A welding gun's grip needs a bar in front of the fingers, to keep them off fixtures and to keep knocks off the trigger. Datum: the grip's tilt bolt, 8 mm across; x forward along the grip, y up, away from the palm.

The bar can only be held in the grip's tongue. That is a casting 14 mm thick, split along its mid-plane, which reaches 14 mm ahead of the bolt, 14 mm behind it and 15 mm above it. The bolt's hole is 8.5 mm. The trigger's face is at (39, −22), and gloved fingers need 25 mm above it. The grip's front end is at x = 129, its upper side at y = −43.

Allow a 100 N knock at the front end, up or down, without a lasting bend. The bar must neither turn nor pull out. We make 150 a year, for use in wet and spatter.

Held at one end only, the bar is a cantilever about 120 mm long. In 6 mm rod a 100 N knock gives 12,000 N mm / 21 mm³ ≈ 570 MPa. Mild steel would stay bent, so it is 42CrMo4, hardened to 45 HRC after bending, then zinc plated and baked. Rod of 6 mm still leaves 4 mm of casting on each side in the tongue.

The held end is a hook: a short leg behind the tilt bolt, then a 90° bend over it. Shut between the casting's halves, the hook can neither turn nor pull out. Its inner side passes 7 mm from the bend's centre, clear of the bolt's hole.

Ahead of the tongue an 80 mm straight rises at 8°, about 28 mm clear of the trigger, and the last 32 mm turn down ahead of the little finger. All bends lie in one plane with a 10 mm radius, so one bending tool makes them.

The part in build123d (millimetres):

```python
"""Guard."""

import math
from build123d import *

EDGE = 0.5
GUARD_D = 6
GUARD_START = (-9, -7)
GUARD_R = 10
GUARD_RUNS = [(6.5, -90), (17, -16), (5, 24), (80, -70), (32, 0)]  # a straight, and the bend after it


def bent_path(start, heading, runs, radius):
    """A flat centre line from straights and bends (length, degrees to the left)."""
    here, way, edges = Vector(*start), Vector(*heading), []
    for length, turn in runs:
        edges.append(Edge.make_line(here, here + way * length))
        here += way * length
        if turn:
            centre = here + way.rotate(Axis.Z, math.copysign(90, turn)) * radius
            spots = [centre + (here - centre).rotate(Axis.Z, turn * share) for share in (0, 0.5, 1)]
            edges.append(Edge.make_three_point_arc(*spots))
            here, way = spots[-1], way.rotate(Axis.Z, turn)
    return Wire(edges)


def swept(path, d, bore=0):
    """Adds a rod or tube along a centre line."""
    end = Plane(origin=path @ 0, z_dir=path % 0)
    sweep(Face(Wire.make_circle(d / 2, end), [Wire.make_circle(bore / 2, end)] if bore else []), path)


with BuildPart() as guard:
    swept(bent_path(GUARD_START, (0, 1), GUARD_RUNS, GUARD_R), GUARD_D)
    chamfer(guard.faces().filter_by(GeomType.PLANE).edges(), EDGE)

result = guard.part
```
